- Holds five battery cells down in a tool battery and carries what sits above them.
- Datum (mm): middle cell's centre; z from the underside.
- Cells: 18.4 x 65, along y, 19.3 pitch, axes z 12.1. Moving air should reach the four nearest the tail (+x).
- Four posts below: x ±51.3, y ±22.2, tops z 15, bored for 2.2 screws.
- Circuit board: underside z 24.4; 2.2 x 8 screws at (28.95, -21) and (9.65, ±9.5).
- Case screws, 2.5 thick, come in along y at x ±28.95, z 19.7, tips at y ±25.6. Case tabs begin at y ±33.
- Latch: must stop at z 23.5, near x -20, y ±15.6. Its two runners need backing at x -49.45, y ±9.5 to ±11.2, up to z 19.9.
- Latch spring: 7 outside, seat z 22 at x -28.95, y 0; 7.7 N; meets this part unseen.
- 1 m falls; V-0; 200,000 a year.

Many things meet here, so one moulding in PC-ABS V-0 sets them all from the same arches over the cells.

The arches are 1.4 thick, with pockets of 9.35 radius for 0.3 of play on the diameter. They stop at z 15, above the cells' widest point, so the part lowers straight on. A window 60.5 x 41 bares the four tail-side cells to the air; the arches' ends still hold them.

Case-screw bosses sit in the valleys between cells and run out to y 32.8. Each screw gets 7.2 of thread there. Their holes run along y, so the mould needs two slides.

Ribs 1.5 thick and three bosses carry the board at z 24.4. The two inner ribs, at y ±9.5, start at x -17 and the window only at x -15.5, which joins each rib to the arch over 1.4. With the window begun at -17 too, the ribs would miss the arch by 0.04 to 0.07, because the drafts of rib and window part them there; they would hang from their tail ends alone, with two of the board's screws. Two more ribs end at z 23.5, right under the latch's hook, as its stops. L-shaped slides back the runners from behind and from the inside. The spring stands on a crossed post with a pointed peg that finds it during blind assembly. Feet 1.6 thick rest on the posts.

The part in FreeCAD (millimetres):

```python
"""Cell carrier."""

import math

import FreeCAD as App
import Part
from FreeCAD import Vector

RIB = 1.2
DRAFT = 0.7
GAP = 0.15
CELL_D = 18.4
CELL_Z = 12.1
PITCH = 19.3
POCKET_R, POCKET_Z = CELL_D / 2 + GAP, CELL_Z + GAP
CELL_X = [PITCH * k for k in range(-2, 3)]
HALF = 37.5
SLOT_PITCH = 6.35
SLOT_Y = [SLOT_PITCH * (k - 3.5) for k in range(8)]
VENT_PITCH = 7.4
SCREW_X, SCREW_Z = 1.5 * PITCH, (4.5, 19.7)
SCREW_L = 10
HEAD_H = 1.9
PILOT_D = 2
BOSS_D = 5.6
SEAT = HALF - HEAD_H
PILOT_END = SEAT - SCREW_L - 1
STROKE = 6
HOOK_BACK = -18
LATCH_LOW = 29.5
SPRING_X = -SCREW_X
SPRING_Z = 22
SPRING_D = 7
SPRING_WIRE = 0.6
SPRING_PEG = SPRING_D - 2 * SPRING_WIRE - 0.3
STOP_Y = 15.6
RUNNER_X = -49.6
RUNNER_Y = (9.6, 11.2)
SLIDE_TOP = 19.9
SLIDE_BACK = -45
ARCH_T, ARCH_LOW, CARRIER_END, BOSS_END, AIR_WINDOW = 1.4, 15, 32, 32.8, (-15.5, 45, -20.5, 20.5)
POST_X = 51.3
POST_Y = 3 * VENT_PITCH
POST_D = 4.6
FOOT_T = 1.6
POSTS = [(x, y) for x in (-POST_X, POST_X) for y in (-POST_Y, POST_Y)]
CORE_SCREW_L = 8
CORE_PILOT_D = 1.7
CORE_CLEAR_D = 2.5
BOARD_Z = 24.4
BOARD_HALF = 31.5
BAY = (-16.5, 21.5)
KEY_Y = SLOT_Y[5]
BOARD_SCREW = (SCREW_X, -21)
BLOCK_SCREWS = [(PITCH / 2, -KEY_Y), (PITCH / 2, KEY_Y)]


def draft_inset(height, angle=DRAFT):
    """How far a drafted wall leans over its height."""
    return abs(height) * math.tan(math.radians(angle))


def rectangle(u0, u1, v0, v1, z, radius=0):
    """A level rectangular wire, with rounded corners if there is a radius."""
    if not radius:
        corners = [(u0, v0), (u1, v0), (u1, v1), (u0, v1), (u0, v0)]
        return Part.makePolygon([Vector(u, v, z) for u, v in corners])
    centres = [
        (u1 - radius, v1 - radius),
        (u0 + radius, v1 - radius),
        (u0 + radius, v0 + radius),
        (u1 - radius, v0 + radius),
    ]
    arcs = [
        Part.makeCircle(radius, Vector(u, v, z), Vector(0, 0, 1), 90 * k, 90 * k + 90)
        for k, (u, v) in enumerate(centres)
    ]
    edges = []
    for arc, following in zip(arcs, arcs[1:] + arcs[:1]):
        edges += [arc, Part.makeLine(arc.Vertexes[-1].Point, following.Vertexes[0].Point)]
    return Part.Wire(edges)


def upright(u0, u1, v0, v1, start, end, radius=0):
    """A box drawn from start to end along z, narrowing by the draft."""
    d = draft_inset(end - start)
    return Part.makeLoft(
        [
            rectangle(u0, u1, v0, v1, start, radius),
            rectangle(u0 + d, u1 - d, v0 + d, v1 - d, end, radius - d if radius else 0),
        ],
        True,
        True,
    )


def cross_peg(width, start, end, lead=0):
    """Two crossed ribs on the spring's axis, with a pointed end that finds the spring."""
    w, t = width / 2, RIB / 2
    peg = upright(SPRING_X - w, SPRING_X + w, -t, t, start, end).fuse(
        upright(SPRING_X - t, SPRING_X + t, -w, w, start, end)
    ).removeSplitter()
    if lead:
        tips = []
        for edge in peg.Edges:
            c = edge.CenterOfMass
            if c.z > end - 0.01 and math.hypot(c.x - SPRING_X, c.y) > w - 0.5:
                tips.append(edge)
        peg = peg.makeChamfer(lead, tips)
    return peg


def cell_pockets():
    return [
        Part.makeCylinder(POCKET_R, 2 * HALF, Vector(x, -HALF, POCKET_Z), Vector(0, 1, 0))
        for x in CELL_X
    ]


def pilot_holes(z):
    radius, depth = PILOT_D / 2 + 0.1, HALF - PILOT_END
    return [
        Part.makeCone(
            radius,
            radius - draft_inset(depth, 0.6),
            depth,
            Vector(x, side * HALF, z),
            Vector(0, -side, 0),
        )
        for x in (-SCREW_X, SCREW_X)
        for side in (-1, 1)
    ]


r, reach = BOSS_D / 2, CELL_X[-1] + POCKET_R + ARCH_T

arches = [
    Part.makeCylinder(POCKET_R + ARCH_T, 2 * CARRIER_END, Vector(x, -CARRIER_END, POCKET_Z), Vector(0, 1, 0))
    for x in CELL_X
]
carrier = arches[0].multiFuse(arches[1:]).removeSplitter()
valleys = [
    edge
    for edge in carrier.Edges
    if abs(edge.CenterOfMass.y) < 1 and edge.CenterOfMass.z > POCKET_Z + 1
]
carrier = carrier.makeFillet(1.2, valleys)
carrier = carrier.cut(upright(*AIR_WINDOW, BOARD_Z, CELL_Z, 2))  # four cells lie bare in the air that passes under the board

sides = []
for start, y in ((-reach, BOARD_HALF - 3.5), (BAY[0] - 0.5, KEY_Y)):  # ribs that carry the board; the inner two start ahead of the window, to join the arch
    sides.append(upright(start, reach, y - 0.75, y + 0.75, ARCH_LOW, BOARD_Z))
sides.append(
    upright(SPRING_X, HOOK_BACK, STOP_Y - 0.75, STOP_Y + 0.75, ARCH_LOW, LATCH_LOW - STROKE)
)  # the latch stops right under its hook

face, cheek = RUNNER_X + GAP, RUNNER_Y[0] - GAP  # a runner's slide


def slide_section(z, d, corner=0.01):
    """The slide's outline, drawn in by d; its inner corner opens into a round."""
    radius = corner + d
    cx, cy = face - corner, cheek + corner
    diagonal = radius * math.sqrt(0.5)
    arc_start, arc_end = Vector(face + d, cy, z), Vector(cx, cheek - d, z)
    outline = Part.makePolygon([
        arc_end,
        Vector(face - 1.4 + d, cheek - d, z),
        Vector(face - 1.4 + d, cheek - RIB + d, z),
        Vector(SLIDE_BACK - d, cheek - RIB + d, z),
        Vector(SLIDE_BACK - d, RUNNER_Y[1] - d, z),
        Vector(face + d, RUNNER_Y[1] - d, z),
        arc_start,
    ])
    arc = Part.Arc(arc_start, Vector(cx + diagonal, cy - diagonal, z), arc_end).toShape()
    # the wire starts at the slide's back, away from the small round
    edges = outline.Edges
    return Part.Wire(edges[3:] + [arc] + edges[:3])


slide = Part.makeLoft(
    [
        slide_section(ARCH_LOW, 0),
        slide_section(SLIDE_TOP, draft_inset(SLIDE_TOP - ARCH_LOW, 0.6)),
    ],
    True,
    True,
)
sides.append(slide)

for x in (-SCREW_X, SCREW_X):  # for the upper cover screws, with a lead-in for the tabs
    top = SCREW_Z[1] + r
    boss = upright(x - r, x + r, PILOT_END - 1.5, BOSS_END, SCREW_Z[1] - r, top)
    lead_in = [
        edge
        for edge in boss.Edges
        if edge.CenterOfMass.z > top - 0.01 and edge.CenterOfMass.y > BOSS_END - 0.5
    ]
    sides.append(boss.makeChamfer(0.7, lead_in))

# feet that are screwed to the posts
foot = upright(reach - 2, POST_X + POST_D / 2, POST_Y - 4, POST_Y + 4, ARCH_LOW, ARCH_LOW + FOOT_T, 1)
sides += [foot, foot.mirror(Vector(0, 0, 0), Vector(1, 0, 0))]

sides += [side.mirror(Vector(0, 0, 0), Vector(0, 1, 0)) for side in sides]
carrier = carrier.multiFuse(sides)
carrier = carrier.fuse(cross_peg(SPRING_D + 2, ARCH_LOW, SPRING_Z))
carrier = carrier.fuse(cross_peg(SPRING_PEG, SPRING_Z, SPRING_Z + 5, 1.8))

board_screws = [BOARD_SCREW, *BLOCK_SCREWS]
post_h = BOARD_Z - ARCH_LOW
carrier = carrier.multiFuse([
    Part.makeCone(POST_D / 2 + draft_inset(post_h), POST_D / 2, post_h, Vector(x, y, ARCH_LOW))
    for x, y in board_screws
]).removeSplitter()
pilot_h = CORE_SCREW_L - 0.9
holes = [Part.makeCylinder(CORE_PILOT_D / 2, pilot_h, Vector(x, y, BOARD_Z - pilot_h)) for x, y in board_screws]
holes += [Part.makeCylinder(CORE_CLEAR_D / 2, BOARD_Z, Vector(x, y, 0)) for x, y in POSTS]
carrier = carrier.cut(holes)
carrier = carrier.cut(cell_pockets()).cut(pilot_holes(SCREW_Z[1]))
carrier = carrier.cut(Part.makeBox(4 * HALF, 4 * HALF, ARCH_LOW, Vector(-2 * HALF, -2 * HALF, 0)))

result = carrier.removeSplitter()
Part.show(result)
```
